A suction fan in a cleaning robot spins at 20,000 rpm, and its hum must not pass into the plastic head. One of these parts goes under the fan and one, turned over, on top.

- The fan's case is a cylinder, 92 mm across and 104 high, 0.85 kg.
- It stands on a flat floor under a round box, whose inside is 115.6 mm high; its radius is 52.3 mm at the floor and 50.2 at the top, where a 1.5 mm round joins wall and roof.
- Air passes both ends of the fan within 57 mm across the axis.
- Foam bands are stuck round the case, the nearest 11 mm from an end.
- It must hold the fan down and sideways, also when the robot hits a sill.
- 2,000 a year.

The fan may touch only rubber, at its ends and round its edges. A ring does both jobs, with a closed wall round the fan's edge and six tongues inside it as a foot, and the same ring serves top and bottom.

The foot is 7 mm high. Two feet and the fan make 118 mm in a room of 115.6, so closing the box squeezes the rubber by 2.4 mm. Feet of 6 mm would be squeezed by only 0.4. That is too little: with 0.5 mm of tolerance on the box, 0.3 on the fan and 0.25 on each foot, 1.3 in all, the squeeze could vanish and the fan rattle. The wall is about 3.4 mm thick and, once the foot is squeezed, reaches 9 mm along the case, short of the foam at 11. Its outside is 100 mm across, which just enters the box at the top; a sharp outer edge would run 0.5 mm into the round there, so it has a 1.5 mm chamfer. At the floor the ring stands 2.3 mm clear of the box, so only friction under the squeezed foot holds the fan sideways there.

The hole between the tongues' tips is 64 mm wide and leaves the air's way open. Inside, the wall starts 0.4 mm clear of the case's radius and opens a little toward its lip, so the fan goes in easily and the ring leaves the mould. The wall stands on the floor, and if it gripped the case it would carry hum past the tongues.

A whole foot wouldn't keep the hum out of the head. The fan hums at 333 Hz, and even in soft 40 Shore rubber each whole foot 6 mm thick, with 3,400 mm² under the case, would be about 2,500 N/mm stiff. On two of them 0.85 kg would bounce at about 390 Hz, so near the hum that they would strengthen its up-and-down part. So the foot is six tongues, 8 mm wide, with 670 mm² under the case; the ring is 15 high.

Each foot has about 180 N/mm, the fan bounces at about 105 Hz, and roughly a ninth of that hum passes. Of the squeeze of 2.4 mm the tolerances leave at least 1.1. Even then each foot is pressed with about 100 N, and at a friction of 0.5 the two hold 100 N sideways; in a jolt of 10 g the fan pushes with 83 N.

I choose EPDM of 40 Shore, compression moulded: a ring without undercuts needs only a simple two-part mould at this number.

The part in build123d (millimetres):

```python
"""Fan mount."""

from build123d import *

FAN_D = 92
MOUNT_T, MOUNT_H = 7, 15  # the foot's height before it is squeezed, and the whole ring's
TONGUES, TONGUE_L, TONGUE_W = 6, 14, 8  # the foot; whole, it would pass the fan's hum. In 40 Shore rubber


def rounded(points, radius):
    """A polygon with rounded corners; a point's third figure is its own radius."""
    with BuildSketch() as s:
        with BuildLine():
            Polyline(*[q[:2] for q in points], close=True)
        make_face()
        for q in points:
            if r := q[2] if len(q) > 2 else radius:
                fillet(s.vertices().sort_by_distance((q[0], q[1], 0))[0], r)
    face = s.sketch.face()
    return face if face.normal_at().Z > 0 else -face


def turned(profile):
    """A solid of revolution about z from a closed profile of (radius, z)."""
    with BuildPart() as p:
        with BuildSketch(Plane.XZ):
            add(rounded(profile, 0))
        revolve(axis=Axis.Z)
    return p.part


r = FAN_D / 2

with BuildPart() as p:
    # the wall stands clear of the case, and its chamfer clears the round in the box
    add(turned([(r + 0.4, 0), (r + 2.5, 0), (r + 4, 1.5), (r + 3.8, MOUNT_H), (r + 0.6, MOUNT_H)]))
    with PolarLocations(r + 1 - TONGUE_L / 2, TONGUES):  # the tongues run 2 past the case's edge, into the wall
        Box(TONGUE_L + 2, TONGUE_W, MOUNT_T, align=(Align.CENTER, Align.CENTER, Align.MIN))

result = p.part
```
